Upper half of the gear case for a robot vacuum's side brush. A lid with the output bearing closes it from below. 300,000 a year.

Datum: the output axis, and the lid's face as z = 0. The other axes lie on one straight line from it.

- Intermediate gear at 15.5 mm, motor at 30.5 mm.
- Output wheel: 25.7 mm across, z 0.3 to 4.8. Intermediate wheel: 25.7 mm across, z 5.3 to 9.1, with a pinion down to z 0.2. Both turn on fixed 2 mm steel pins, which the case must hold; the lid takes the lower end of the intermediate one.
- Motor above: 32 mm can, 45 g, 6.5 mm boss, 10 mm shaft, two M2.5 threads 17 mm apart across the line.
- Chassis opening: 15.9 mm round the first two axes, 17.4 mm round the motor's.
- Output torque 0.04 N m, 0.1 at a jam.
- Grease inside, dust and hair outside. The lid must find its place without adjustment.

The case must hold three axes in line and keep grease in and hair out. It is moulded in PA6, which is tough in thin walls and stands grease: 1.8 mm all round, 12.2 mm high, open only toward the lid. Inside it leaves 0.85 mm round the wheels at the lid, which the draft narrows to 0.75 mm at the top of the intermediate wheel, and outside 0.4 mm to the chassis.

Both pins are pressed into blind holes of 1.98 mm with lead-ins, so no grease leaks past them. The output pin needs a long boss, because its wheel lies low. That boss is only 4.2 mm across: the intermediate wheel's teeth pass 15.5 − 12.85 = 2.65 mm from the axis, which leaves 0.55 mm. A jam loads the pin with about 0.1 N m / 12.5 mm = 8 N.

The motor stands on the roof, centred by its boss in a 6.6 mm hole and held through two 2.8 mm holes.

Two screw posts under the motor end in collars, 3.8 mm across and 0.8 mm high. They enter the lid and centre its bearing.

These two posts alone don't keep hair out: both are 41 mm from the output axis, and leave the 1.8 mm lid unclamped round the output wheel. Even if the lid's screws to the chassis shorten its free length to 29 mm, a pull of 1 N on the brush opens the joint by about 1 N × (29 mm)³ / (3 × 1200 N/mm² × 15 mm⁴) = 0.45 mm. So two more 5 mm screw posts, 8 mm high, stand on the outside of the wall, halfway between the output and intermediate axes and 16 mm to each side of their line. The lid then spans 32 mm between them and reaches 7.75 mm on to the output axis, where the same pull moves it by about 1 N × (32 mm)³ / (48 × 1200 N/mm² × 15 mm⁴) + 1 N × (7.75 mm)³ / (3 × 1200 N/mm² × 15 mm⁴) = 0.04 + 0.01 = 0.05 mm, the thickness of a fine hair. They have no collars, because two already place the lid.

Three neighbours must suit these posts. The lid's designer is asked for a 5 mm eye under each, with a 2.5 mm hole for a 2.2 x 6.5 screw. The chassis's designer is asked to widen the opening to 2.9 mm round each post's axis, so that its edge lies 16 + 2.9 = 18.9 mm from the line. The bumper strip's designer is asked to make the relief at the side brush 3 mm longer toward the front, so that a bumper that is pushed in and turned clears the front eye.

The part in CadQuery (millimetres):

```python
"""Side gearbox, upper half. z points up as in the brief, but the origin is the robot's: the output axis is at (-114, -96.8), the lid's face at z = 20, and the line of axes runs at -21 degrees."""

import math
import cadquery as cq

SIDES = (1, -1)  # left, right
DRAFT = 0.6
HOLE_DRAFT = 0.55
THIN = 1.8
SMALL_PILOT = 1.75
SMALL_BOSS = 5
LEAD_IN, SPIGOT_D, SPIGOT_H = 0.4, 3.8, 0.8  # chamfers of bores; the collars that centre a lid
FLOOR_Z = 20
PIN_SEAT = 1.98
SIDE_STAGES = [(0.5, 10, 50), (0.5, 12, 50)]
FLAT_MOTOR = (32, 19.5, 2, 10, 6.5, 17)
SIDE_BRUSH = (-114, -96.8)
SIDE_LINE = -21
SIDE_ROOF_Z = 30.4
SIDE_TOP = 32.2
SIDE_R = 15.5


def polar(r, angle, centre=(0, 0)):
    return centre[0] + r * math.cos(math.radians(angle)), centre[1] + r * math.sin(math.radians(angle))


def apart(stage):
    """Centre distance of a gear stage."""
    return stage[0] * (stage[1] + stage[2]) / 2


def pegs(points, d, z0, z1, lean=0):
    """Round pegs, d across at z0 and narrowing toward z1 by lean degrees."""
    height = abs(z1 - z0)
    base, way = cq.Vector(0, 0, z0), cq.Vector(0, 0, math.copysign(1, z1 - z0))
    if lean:
        peg = cq.Solid.makeCone(d / 2, d / 2 - height * math.tan(math.radians(lean)), height, base, way)
    else:
        peg = cq.Solid.makeCylinder(d / 2, height, base, way)
    return cq.Workplane("XY").pushPoints(points).eachpoint(peg)


def lead_ins(points, d, z):
    """Chamfers of 30 degrees at the mouths of holes that go in upward from z."""
    return pegs(points, d + 2 * LEAD_IN, z, z + 2.2 * LEAD_IN, 30)


SIDE_GEAR = polar(apart(SIDE_STAGES[1]), SIDE_LINE, SIDE_BRUSH)
SIDE_MOTOR = polar(apart(SIDE_STAGES[0]), SIDE_LINE, SIDE_GEAR)
SIDE_MIDDLE = polar(apart(SIDE_STAGES[1]) / 2, SIDE_LINE, SIDE_BRUSH)
SIDE_MOTOR_SCREWS = [polar(FLAT_MOTOR[5] / 2, SIDE_LINE + turn, SIDE_MOTOR) for turn in (-90, 90)]
SIDE_LID_SCREWS = [polar(13.2, SIDE_LINE + way * 42, SIDE_MOTOR) for way in SIDES]
SIDE_WHEEL_SCREWS = [polar(16, SIDE_LINE + turn, SIDE_MIDDLE) for turn in (-90, 90)]  # clamp the lid beside the wheels
SIDE_LOW = (FLOOR_Z + 0.3, FLOOR_Z + 4.8)
SIDE_HIGH = (FLOOR_Z + 5.3, SIDE_ROOF_Z - 1.3)
SIDE_PIN_TOP = SIDE_TOP - 0.8


def side_case(top, inset=0):
    width = 2 * (SIDE_R - inset)
    return (
        cq.Workplane("XY", origin=(0, 0, FLOOR_Z))
        .pushPoints([SIDE_MIDDLE])
        .slot2D(apart(SIDE_STAGES[1]) + width, width, SIDE_LINE)
        .extrude(top - FLOOR_Z, taper=DRAFT)
        .union(pegs([SIDE_MOTOR], FLAT_MOTOR[0] + 2 - 2 * inset, FLOOR_Z, top, DRAFT))
    )


cavity = side_case(SIDE_ROOF_Z, THIN).cut(pegs(SIDE_LID_SCREWS, SMALL_BOSS, FLOOR_Z, SIDE_ROOF_Z, -DRAFT))

case = (
    side_case(SIDE_TOP)
    .union(pegs(SIDE_WHEEL_SCREWS, SMALL_BOSS, FLOOR_Z, FLOOR_Z + 8, DRAFT))  # outside the wall; the pocket trims them flush within
    .cut(cavity)
    .union(pegs([SIDE_GEAR], 4.6, SIDE_ROOF_Z, SIDE_HIGH[1] + 0.2))
    .union(pegs([SIDE_BRUSH], 4.2, SIDE_ROOF_Z, SIDE_LOW[1] + 0.2, DRAFT))
    .cut(pegs([SIDE_BRUSH], PIN_SEAT, SIDE_LOW[1], SIDE_PIN_TOP))
    .cut(pegs([SIDE_GEAR], PIN_SEAT, SIDE_HIGH[1], SIDE_PIN_TOP))
    .cut(pegs([SIDE_MOTOR], FLAT_MOTOR[4] + 0.1, SIDE_ROOF_Z, SIDE_TOP))
    .cut(pegs(SIDE_MOTOR_SCREWS, 2.8, SIDE_ROOF_Z, SIDE_TOP))
    .cut(lead_ins([SIDE_BRUSH], PIN_SEAT, SIDE_LOW[1] + 0.2))
    .cut(lead_ins([SIDE_GEAR], PIN_SEAT, SIDE_HIGH[1] + 0.2))
    .union(pegs(SIDE_LID_SCREWS, SPIGOT_D, FLOOR_Z, FLOOR_Z - SPIGOT_H, 5))
    .cut(pegs(SIDE_LID_SCREWS, SMALL_PILOT, FLOOR_Z - SPIGOT_H, SIDE_ROOF_Z, HOLE_DRAFT))
    .cut(pegs(SIDE_WHEEL_SCREWS, SMALL_PILOT, FLOOR_Z, FLOOR_Z + 6.8, HOLE_DRAFT))
)

result = case
```
